- The axle of a folding knife's blade, and the nut for the screw that clamps the handle round it.
- z = 0 is the floor of the far scale's seat, Ø7 and 1.1 deep, where the barrel's outer end rests. The hole from there on is Ø5.1.
- Lock liner, z = 1.4 to 2.6: bore Ø5.00 with a flat 2.15 from the axis. This must stop the barrel from turning.
- Blade, z = 3.3 to 5.9: bore Ø5.00, turns freely without felt play.
- Plain liner, z = 6.6 to 7.8: bore Ø5.00.
- Near scale, z = 7.8 to 9.2: hole Ø5.1. An M3 screw's head rests at 9.2 and its tip reaches 3.7. The screw must clamp the stack, not the barrel.
- Load: 1,230 N from the blade, square to the direction in which the flat faces.
- Sweat and rinsing water.
- 50,000 a year.

Everything but the flat is round about one axis, so the barrel is turned, drilled and tapped from stainless 303 bar, and the flat is milled after.

The shank is 4.97 mm, which leaves 0.03 mm in the blade's bore. It is 8.4 mm long: right through the plain liner, yet 0.8 mm short of the screw's head, so the screw can always draw the stack together. The flat lies 2.1 mm from the axis and runs the whole shank, because the keyed liner has to slide over it. It leaves 0.6 mm of wall beside the M3 thread.

The load meets the round sides. Each liner takes 615 N, so the barrel bends with 615 × (2.6 − 0.65) ≈ 1,200 N·mm, about 120 MPa on a section modulus near 10 mm³.

The head is 6.8 mm across and 1.2 mm high, with a 0.2 mm chamfer, and stands 0.1 mm out of its seat. A 3.1 mm relief in the mouth clears the run-out of the screw's thread.

The part in CadQuery (millimetres):

```python
"""Pivot barrel."""

from math import radians, tan
import cadquery as cq

BARREL_D = 4.97
BARREL_L, BARREL_HEAD_H = 8.4, 1.2
BARREL_FLAT = 2.1
PIVOT_HEAD_D = 6.8
PIVOT_HEAD_EDGE = 0.2
PIVOT_THREAD = 3
PIVOT_PITCH = 0.5
PIVOT_TAP_DEPTH, PIVOT_DRILL_DEPTH = 6.2, 7
RELIEF_D, RELIEF_DEPTH = 3.1, 0.6  # in the barrel's mouth, clears the run-out of the screw's thread


def drilled(d, depth):
    """A blind hole down from z = 0, with the point of a 118 degree drill."""
    return (
        cq.Workplane("XZ")
        .polyline([(0, 0), (d / 2, 0), (d / 2, -depth), (0, -depth - d / 2 / tan(radians(59)))])
        .close()
        .revolve(360, (0, 0), (0, 1))
    )


def keyed(d, flat):
    """A round with one flat. It faces +Y, since the blade loads the barrel along X."""
    return cq.Sketch().circle(d / 2).push([(0, flat + d / 2)]).rect(d, d, mode="s").reset()


head = (
    cq.Workplane("XY")
    .circle(PIVOT_HEAD_D / 2)
    .extrude(-BARREL_HEAD_H)
    .faces("<Z")
    .edges()
    .chamfer(PIVOT_HEAD_EDGE)
)
shank = cq.Workplane("XY").placeSketch(keyed(BARREL_D, BARREL_FLAT)).extrude(BARREL_L)
thread = cq.Workplane("XY").circle(PIVOT_THREAD / 2).extrude(-PIVOT_TAP_DEPTH)

barrel = (
    head.union(shank)
    .cut(drilled(PIVOT_THREAD - PIVOT_PITCH, PIVOT_DRILL_DEPTH).translate((0, 0, BARREL_L)))
    .cut(thread.translate((0, 0, BARREL_L)))
    .cut(drilled(RELIEF_D, RELIEF_DEPTH).translate((0, 0, BARREL_L)))
)

result = barrel
```
